This is the upper shelf of an underwater vehicle for sea water. Datum: centre line, midships; x to port, y astern, mm.

1. Side plates, 12 thick, stand at x ±198, with 5.5 holes at y −150 and 165.
2. An electronics housing (2.3 kg) slides in from the bow to (0,−15). Its neck is 120.4 across under a 148 flange, with M5 threads on a 138 circle, from x toward y, at 11.25, 56.25, 123.75 and 168.75 degrees.
3. M5 or similar screws hold: tether bridge (±72 and ±173,71); its knees (±85; −108, −39, 36); float saddles (±146,±141); cleats (±185.5,±20); rails (±102; −160, −104); compass (±21,234); cable post (68,−146).
4. Lift thrusters, 92 bore, draw water through at (0,−140) and (0,128). Their pods, 60 across, stand up through the shelf, which is lowered over them with the housing already in it.
5. Cables are tied at (±134,−39), (±164,−158), (−80,−152), (116,60), (84,160), (−76,160), (66,110), (46,190). They run fore and aft there, but the last runs at 125 degrees from x toward y.
6. 30 a year.

Everything here is a flat pattern of holes, so I rout it from 12 mm HDPE. That floats, stands sea water and needs no tool at 30 a year.

The housing decides the plan. It comes in from ahead, so a slot 121 wide, open to the bow, lets the neck slide in with 0.3 mm each side, and the flange rests on top. The same slot lets water down to the bow thruster. A round opening of 104 serves the stern one, with 22 mm all round its pod. Between slot and opening a strip 30 mm wide is left, and the tether bridge stands on it.

The compass sits far astern, so I carry it on a tapered tongue that ends at y 250. Windows at both sides save weight and let water through.

The side plates are screwed into the edges. Pilots of 3.6 mm, 22 deep, leave 4.2 mm of sheet above and below. All other screws pass through 5.5 holes, and each cable tie has a pair of them 12 mm apart.

CAD program (CadQuery, mm):

```python
"""Deck."""

import math
import cadquery as cq

M5_CLEAR = 5.5
PILOT, PILOT_DEPTH = 3.6, 22  # for a thread-forming screw 4.8 x 32
SHEET = 12
HALF_W = 210
INSIDE = HALF_W - SHEET
RUNNER_H = 74
RUNNER_T = 25
FLOOR_Z = RUNNER_H
FLOOR_TOP = FLOOR_Z + SHEET
DECK_Z = 212
DECK_BOW, DECK_STERN = -170, 178
DECK_SCREWS = (-150, 165)
CLEAT_PITCH = 40
CLEAT_X = INSIDE - RUNNER_T / 2
RAIL_X = 102
RAIL_DECK_BOLTS = (-160, -104)
COMPASS_Y = 234
COMPASS_PITCH = 42
BRIDGE_Y = 71
BRIDGE_SCREWS = (-173, -72, 72, 173)
KNEE_X = 85
KNEE_SCREWS_Y = (-108, -39, 36)
FLOAT_HALF = 135
SADDLE_Y, SADDLE_FOOT_X = FLOAT_HALF + SHEET / 2, 146
LIFT_Y, WELL_D = (-140, 128), 104
CAN_Y = -15
CAN_PCD = 138
MOUNT_ANGLES = (11.25, 56.25, 123.75, 168.75)
UNDER_DECK, ON_THE_FLOOR, UNDER_FLOOR, TIE_PITCH = ("Deck", DECK_Z, -1), ("Floor", FLOOR_TOP, 1), ("Floor", FLOOR_Z, -1), 12
CABLE_POST = (68, -146)
TIES = {"servo": [(UNDER_DECK, -80, -152, 90)], "sway": [(ON_THE_FLOOR, -80, -42, 0)],
        "port stern": [(UNDER_DECK, 116, 60, 90), (UNDER_DECK, 84, 160, 90)], "starboard stern": [(UNDER_DECK, -76, 160, 90)],
        "compass": [(UNDER_DECK, 66, 110, 90), (UNDER_DECK, 46, 190, 125)]}
for side, name in ((1, "port"), (-1, "starboard")):
    TIES[name + " upper lamp"] = [(UNDER_DECK, side * 134, -39, 90), (UNDER_DECK, side * 164, -158, 90)]
    TIES[name + " lower lamp"] = [(UNDER_FLOOR, side * 116, y, 90 + side * slant) for y, slant in ((82, 45), (-38, 0), (-150, 0))]


def outline(points):
    """A polygon with rounded corners."""
    sketch = cq.Sketch().polygon([p[:2] for p in points + points[:1]])
    for x, y, radius in (p for p in points if len(p) == 3):
        sketch = sketch.reset().vertices(cq.selectors.NearestToPointSelector((x, y, 0))).fillet(radius)
    return sketch.reset()


def flipped(points):
    return [(-p[0], *p[1:]) for p in reversed(points)]


def symmetric(half):
    return half + flipped(half)


def polar(radius, angle):
    return radius * math.cos(math.radians(angle)), radius * math.sin(math.radians(angle))


SIDES = {-1: "starboard", 1: "port"}


def tie_holes(plate):
    return [(x + k * dx, y + k * dy) for ties in TIES.values() for face, x, y, angle in ties if face[0] == plate
            for dx, dy in [polar(TIE_PITCH / 2, angle + 90)] for k in (-1, 1)]


DECK_SLOT = 121  # the housing slides in from the bow
DECK_OPENINGS = [[(116, -122, 10), (170, -122, 10), (170, -48, 10), (96, -48, 10), (96, -88, 8), (116, -88, 8)],
                 [(96, -30, 10), (170, -30, 10), (170, 54, 10), (96, 54, 10)],
                 [(96, 88, 10), (170, 88, 10), (170, 125, 10), (96, 125, 10)]]  # port half
DECK_TONGUE = [(76, DECK_STERN, 10), (32, COMPASS_Y + 16, 8)]  # it carries the compass
TONGUE_WINDOW = [(32, 194, 8), (32, 218, 8)]
COMPASS_HOLES = [(s * COMPASS_PITCH / 2, COMPASS_Y) for s in SIDES]
DECK_RAIL_HOLES = [(s * RAIL_X, y) for s in SIDES for y in RAIL_DECK_BOLTS]
CAN_HOLES = [(x, y + CAN_Y) for x, y in (polar(CAN_PCD / 2, a) for a in MOUNT_ANGLES)]
BRIDGE_HOLES, KNEE_HOLES = [(x, BRIDGE_Y) for x in BRIDGE_SCREWS], [(s * KNEE_X, y) for s in SIDES for y in KNEE_SCREWS_Y]
SADDLE_HOLES = [(s * SADDLE_FOOT_X, k * SADDLE_Y) for s in SIDES for k in (-1, 1)]
CLEAT_HOLES = [(s * CLEAT_X, k * CLEAT_PITCH / 2) for s in SIDES for k in (-1, 1)]

deck = (
    cq.Workplane("XY")
    .placeSketch(outline(symmetric([(INSIDE, DECK_BOW), (INSIDE, DECK_STERN), *DECK_TONGUE])))
    .extrude(SHEET)
)
deck = deck.cut(
    cq.Workplane("XY")
    .center(0, DECK_BOW)
    .slot2D(2 * (CAN_Y - DECK_BOW) + DECK_SLOT, DECK_SLOT, 90)
    .extrude(SHEET)
)
for opening in [*DECK_OPENINGS, *map(flipped, DECK_OPENINGS), symmetric(TONGUE_WINDOW)]:
    deck = deck.cut(cq.Workplane("XY").placeSketch(outline(opening)).extrude(SHEET))
deck = deck.cut(cq.Workplane("XY").center(0, LIFT_Y[1]).circle(WELL_D / 2).extrude(SHEET))

deck = deck.cut(
    cq.Workplane("XY")
    .pushPoints([*CAN_HOLES, *BRIDGE_HOLES, *KNEE_HOLES, *SADDLE_HOLES, *CLEAT_HOLES, *DECK_RAIL_HOLES, *COMPASS_HOLES,
                 *tie_holes("Deck"), CABLE_POST])
    .circle(M5_CLEAR / 2)
    .extrude(SHEET)
)
for s in SIDES:
    deck = deck.cut(
        cq.Workplane("YZ", origin=(s * INSIDE, 0, SHEET / 2))
        .pushPoints([(y, 0) for y in DECK_SCREWS])
        .circle(PILOT / 2)
        .extrude(-s * PILOT_DEPTH)
    )

result = deck
```
